- In a hand-held dial gauge, a sliding rack turns a small pinion that hangs below a bridge plate. This part hangs from the bridge and holds the pinion's lower jewel.
- Datum: the bridge's upper face on the pinion's axis, heights positive upward.
- Bridge: 1.5 mm thick, with a reamed 6.00 mm hole.
- Jewel: 2.5 mm diameter, 1 mm thick, upper face at -5.7 mm.
- Pinion: 4.2 mm over its teeth, which run from -5.5 to -1.7 mm. It goes in from above.
- Rack: cut in a 3.97 mm round spindle, which crosses at -4.0 mm with its axis 3.5 mm to one side. It must reach the pinion. The spindle is in place first: the bridge, with this part and the pinion in it, is lowered past it 0.7 mm out of mesh, then slid into mesh.
- A wheel on the pinion's arbor turns from +0.5 mm upward.
- The teeth push sideways with up to about 0.18 N.
- 10 to 40 °C, some fine dust.
- 3,000 a year.

The jewel must sit 4.2 mm below the bridge, while the spindle passes only 1.5 mm from the pinion's axis. I make a brass cup, turned, with one side milled open.

A 7 mm flange, 0.3 mm thick, rests on the bridge and sets the jewel's height. It stays 0.2 mm below the wheel. The seat is 6.02 mm, a light press in the bridge. It is turned in one set-up with the 2.48 mm jewel hole, so that the two are concentric. The 4.6 mm bore clears the teeth by 0.2 mm all round.

The window removes everything beyond 1.35 mm from the axis, between -5.7 and -1.7 mm, and clears the spindle by 0.16 mm. The 1.2 mm floor is cut back only to 2.1 mm, because the round spindle has curved away at that height. It can't reach much further out: on the way down, 0.7 mm out of mesh, it passes the spindle by only 0.11 mm. That leaves 0.86 mm of brass beside the jewel; a cut at 1.35 mm would leave 0.11 mm.

The part in build123d (millimetres):

```python
"""Pinion cock."""

from build123d import *

FINE_PRESS = 0.02
EDGE = 0.2
PLATE_T = 1.5
JEWEL_D = 2.5
PIVOT_L = 1.2
END_SHAKE = 0.1
RACK_PINION_W = 3.8
COCK_D = 6
COCK_BORE = 4.6
COCK_FLANGE = 7
COCK_FLANGE_T = 0.3
COCK_FLAT = 2.1
COCK_WINDOW = 1.35
RACK_PINION_TOP = -PLATE_T - 2 * END_SHAKE
COCK_FLOOR = RACK_PINION_TOP - RACK_PINION_W - EDGE
COCK_END = COCK_FLOOR - PIVOT_L
JEWEL_HOLE = JEWEL_D - FINE_PRESS  # reamed under size for the bought jewel


def turned(*corners):
    """A body of revolution about z, from the (diameter, z) corners of its section."""
    with BuildPart() as body:
        with BuildSketch(Plane.XZ):
            Polygon(*[(d / 2, z) for d, z in corners], align=None)
        revolve(axis=Axis.Z)
    return body.part


COCK_OUTSIDE = [(COCK_D - EDGE, COCK_END), (COCK_D - EDGE, -PLATE_T), (COCK_D + FINE_PRESS, EDGE - PLATE_T), (COCK_D + FINE_PRESS, 0)]

with BuildPart() as cock:
    add(turned((JEWEL_HOLE, COCK_END), *COCK_OUTSIDE, (COCK_FLANGE, 0), (COCK_FLANGE, COCK_FLANGE_T), (COCK_BORE, COCK_FLANGE_T), (COCK_BORE, COCK_FLOOR), (JEWEL_HOLE, COCK_FLOOR)))
    for x, z in ((COCK_WINDOW, COCK_FLOOR), (COCK_FLAT, COCK_END)):  # the window lets the rack in; the flat passes the spindle
        with Locations((x, 0, z)):
            Box(COCK_D, COCK_D, RACK_PINION_TOP - z, align=(Align.MIN, Align.CENTER, Align.MIN), mode=Mode.SUBTRACT)

result = cock.part
```
